On the side of a prosthetic hand, a bearing plug sits in the frame plate and must neither fall out nor turn. The part wanted here holds it.

- The plug's flange, 11.7 mm across, lies flush with the plate's outer face. From it rises a tang of 5.5 × 2.9 mm with 0.5 mm corners, 2 mm high, in the middle.
- The plug may be set at any angle.
- Bearing friction tries to turn the plug with about 35 N mm.
- The plate offers three places for M2 pan head screws (heads 4 mm across), 11.5 mm from the plug's axis, at 90, 210 and 330 degrees.
- Other parts of the hand begin 19 mm from the axis.
- A silicone glove with foam lies over it, so nothing may snag. The tang shouldn't stand out.
- It will be seen whenever the glove is off.
- Quantity: 800 a year.

The load is tiny: 35 N mm on a 5.5 mm tang is under 10 N. A flat disc of 6061 does the job, laser-cut with its slot from 2 mm sheet, drilled, deburred and anodised. At 2 mm it is as thick as the tang is high, so the two end flush under the glove.

- The disc is 27 mm across. The screw heads, 2 mm in radius on an 11.5 mm circle, then end at its rim instead of overhanging it, and it stays well within the 19 mm.
- The slot is 5.8 × 3.2 mm with 0.5 mm corners, 0.3 mm larger than the tang each way. That covers the cutting tolerance, and a little rock does no harm to a round bearing. It stands at 35 degrees.
- Three 2.2 mm holes clear the M2 screws.
- The laser leaves a burr on the edges, and the rim stands 2 mm above the plate, so left square it could snag the foam and the glove. All edges are therefore broken by 0.2 mm after drilling, before the disc is anodised. The screw heads reach over the broken edge by that 0.2 mm, but not past the rim.

CAD program (FreeCAD, mm):

```python
"""Cover."""

import math
import FreeCAD as App
import Part
from FreeCAD import Vector

M2_CLEAR = 2.2


def polar(radius, angle):
    return Vector(radius * math.cos(math.radians(angle)), radius * math.sin(math.radians(angle)), 0)


COVER_D, COVER_T = 27, 2
EDGE_BREAK = 0.2  # keeps foam and glove from snagging
COVER_SCREWS = [polar(11.5, angle) for angle in (90, 210, 330)]
SLOT_L = 5.8
SLOT_W = 3.2
SLOT_R = 0.5
SLOT_ANGLE = 35


def cover_slot():
    slot = Part.makeBox(SLOT_L, SLOT_W, COVER_T, Vector(-SLOT_L / 2, -SLOT_W / 2, 0))
    corners = [e for e in slot.Edges if e.BoundBox.ZLength > COVER_T / 2]
    slot = slot.makeFillet(SLOT_R, corners)
    slot.rotate(Vector(0, 0, 0), Vector(0, 0, 1), SLOT_ANGLE)
    return slot


cover = Part.makeCylinder(COVER_D / 2, COVER_T)
cover = cover.cut(cover_slot())
for screw in COVER_SCREWS:
    cover = cover.cut(Part.makeCylinder(M2_CLEAR / 2, COVER_T, screw))

face_edges = [e for e in cover.Edges if e.BoundBox.ZLength < COVER_T / 2]
cover = cover.makeChamfer(EDGE_BREAK, face_edges)  # rim, slot and holes, on both faces

result = cover
Part.show(result)
```
